- Job: first gear on the motor shafts of a floor robot, on two wheel drives and two brush drives. One part must serve all four.
- Shaft: 2.0 mm, with a flat 0.5 mm deep. Datum: the shaft's axis, and the start of the flat. The flat is 3.5 mm long on the brush motors and 4.2 mm on the wheel motors.
- It drives a 36-tooth gear at 12.0 mm centres (faces at 0.1 and 2.9 mm) or a 40-tooth gear at 13.0 mm (0.3 and 3.2 mm). Both are module 0.5, 20°, with a profile shift of -0.3. The 36-tooth gear is PA6, the 40-tooth gear acetal (POM).
- Free length: 3.8 mm from the datum.
- Worst torque 10.3 mN m; normal running 3 mN m at 4,900 rpm, or 0.9 mN m at 5,600 rpm.
- Dry, closed gear case.
- 200,000 a year.

The centre distances settle the teeth: 12.0 mm with 36 teeth of module 0.5, and 13.0 mm with 40, both leave 12. Twelve teeth at 20° would be undercut, so the profile is shifted by +0.3. That cancels the gears' -0.3 and keeps the centres standard.

The width is 3.5 mm, the whole of the shorter flat. It covers both gears and stays inside the 3.8 mm of room.

The bore is D-shaped, 1.94 mm on a 2.0 mm shaft. The press holds the pinion in place and the flat carries the torque. Between bore and tooth root 1.55 mm of wall remains.

At 10.3 mN m the tooth force is 10.3 / 3 = 3.4 N, and the root stress 3.4 / (2.8 x 0.5 x 0.3) = 8 MPa. PA6 bears that easily and takes the 3% stretch of the press fit. Dry, it runs well on the brush drives' acetal gear, but not on the wheel drives' gear, which is PA6 too: nylon on dry nylon wears fast, and this is the quickest mesh of the train. So plain PA6 won't do; the pinion must be moulded in PA6 with 15% PTFE, which runs dry on both. It is injection moulded, with a pin gate on an end face, clear of the teeth.

The part in OpenSCAD (millimetres):

```openscad
// Pinion.

$fn = 96;

PINION = 12;
SHIFT = 0.3;
BACKLASH = 0.08;
PIN_D = 2;
MODULE = 0.5;  // the first stage's; it is spur, not helical
SHAFT_FLAT = 0.5;  // every motor's shaft has a flat
PINION_W = 3.5;
eps = 0.01;

function turned(r, angle) = r * [cos(angle), sin(angle)];

function involute(angle) = tan(angle) - angle * PI / 180;

// Points of the arc from a through b to c, less than half a turn.
function arc(a, b, c, steps = 12) =
    let (
        u = b - a,
        v = c - a,
        d = 2 * (u.x * v.y - u.y * v.x),
        centre = a + [v.y * (u * u) - u.y * (v * v), u.x * (v * v) - v.x * (u * u)] / d,
        from = atan2(a.y - centre.y, a.x - centre.x),
        to = atan2(c.y - centre.y, c.x - centre.x),
        sweep = (to - from + 540) % 360 - 180
    )
    [for (i = [0:steps]) centre + turned(norm(a - centre), from + sweep * i / steps)];

// An involute gear of 20 degrees with a tooth on +x.
module toothed(teeth, module_size, shift) {
    pitch = module_size * teeth / 2;
    base = pitch * cos(20);
    root = pitch - module_size * (1.25 - shift);
    tip = pitch + module_size * (0.95 + shift);
    start = max(root, base);
    middle = (start + tip) / 2;

    function half(r) = 180 / PI * ((PI / 2 + 2 * shift * tan(20) - BACKLASH) / teeth
        + involute(20) - involute(acos(min(base / r, 1))));

    polygon([
        for (k = [0:teeth - 1])
            let (turn = 360 * k / teeth)
            each concat(
                arc(turned(start, turn - half(start)),
                    turned(middle, turn - half(middle)),
                    turned(tip, turn - half(tip))),
                arc(turned(tip, turn + half(tip)),
                    turned(middle, turn + half(middle)),
                    turned(start, turn + half(start))),
                [turned(root, turn + half(start)),
                 turned(root, turn + 360 / teeth - half(start))]
            )
    ]);
}

// What a shaft's flat takes off it, on +x.
module beyond_flat(d) {
    translate([d / 2 - SHAFT_FLAT, -d / 2])
        square([1, d]);
}

difference() {
    linear_extrude(PINION_W)
        toothed(PINION, MODULE, SHIFT);
    translate([0, 0, -eps])
        linear_extrude(PINION_W + 2 * eps)
            difference() {
                circle(PIN_D / 2 - 0.03);
                beyond_flat(PIN_D);
            }
}
```
